In an oil-splashed clutch, six of these plates turn with a drive cup and are gripped between bronze linings of 160 to 186 mm diameter. The cup measures 190 mm inside and 202 mm outside, with eight equally spaced slots, 27° wide, whose sides are radial. Each plate passes up to 108 Nm into the slots and sees up to 8.9 kN of clamping force. Inside it turns a toothed hub, 157 mm over the tips, which it must not touch. When the clamping force ends, the linings on either side have to be pushed apart so that oil can enter, at a cost of no more than 0.4 mm of clamping travel per plate. 2,400 are made a year.

The plate has to be its own spring, so I use hardened spring steel strip, 1.5 mm thick. It is laser-cut, then tempered between waved dies. Four waves, 0.25 mm high, part the linings and flatten under the clamping force.

Eight lugs with radial sides, 26.5° wide, reach out to 201 mm diameter. The slots leave 0.25° at each side, about 0.4 mm, so the cup also centres the plate. The 158.5 mm bore has 0.75 mm to the hub's teeth, more than that play can use up. Each lug carries only 108 / (8 × 0.098) = 138 N if all share. Lug corners and roots have 0.8 mm radii.

The model, in CadQuery:

```python
"""Outer plate."""

from math import cos, radians, sin
import cadquery as cq

CHAMFER = 1
PACK_D = 186
OUTER_BORE = 158.5  # outer plates, which the cup holds clear of the teeth
OUTER_T = 1.5
WAVES, WAVE_H = 4, 0.25  # the outer plates spring back with about 65 N and part the pack
LUGS = 8
LUG_D = 201
LUG_SPAN = 26.5
LUG_R = 0.8


def polar(radius, angle):
    return radius * cos(radians(angle)), radius * sin(radians(angle))


def outer_blank(thickness=OUTER_T):
    pitch = 360 / LUGS
    outline = cq.Workplane("XY").moveTo(*polar(PACK_D / 2, -LUG_SPAN / 2))
    for i in range(LUGS):
        a = i * pitch
        outline = (
            outline.lineTo(*polar(LUG_D / 2, a - LUG_SPAN / 2))
            .threePointArc(polar(LUG_D / 2, a), polar(LUG_D / 2, a + LUG_SPAN / 2))
            .lineTo(*polar(PACK_D / 2, a + LUG_SPAN / 2))
            .threePointArc(polar(PACK_D / 2, a + pitch / 2), polar(PACK_D / 2, a + pitch - LUG_SPAN / 2))
        )
    return (
        outline.close()
        .extrude(thickness)
        .edges("|Z")
        .fillet(LUG_R)
        .faces(">Z")
        .workplane(origin=(0, 0, 0))
        .hole(OUTER_BORE)
    )


def waved_ring(height):
    """A ring that covers an outer plate, raised from a sine wave whose troughs lie on z = 0."""
    steps = 12 * WAVES
    angles = [360 * i / steps for i in range(steps)]
    rims = [
        cq.Edge.makeSpline(
            [cq.Vector(*polar(d / 2, a), WAVE_H * sin(radians(WAVES * a / 2)) ** 2) for a in angles],
            periodic=True,
        )
        for d in (OUTER_BORE - 2 * CHAMFER, LUG_D + 2 * CHAMFER)
    ]
    face = cq.Face.makeRuledSurface(*rims)
    return cq.Workplane(obj=cq.Solid.extrudeLinear(face, cq.Vector(0, 0, height)))


plate = outer_blank(3 * OUTER_T).translate((0, 0, -OUTER_T)).intersect(waved_ring(OUTER_T))

result = plate
```
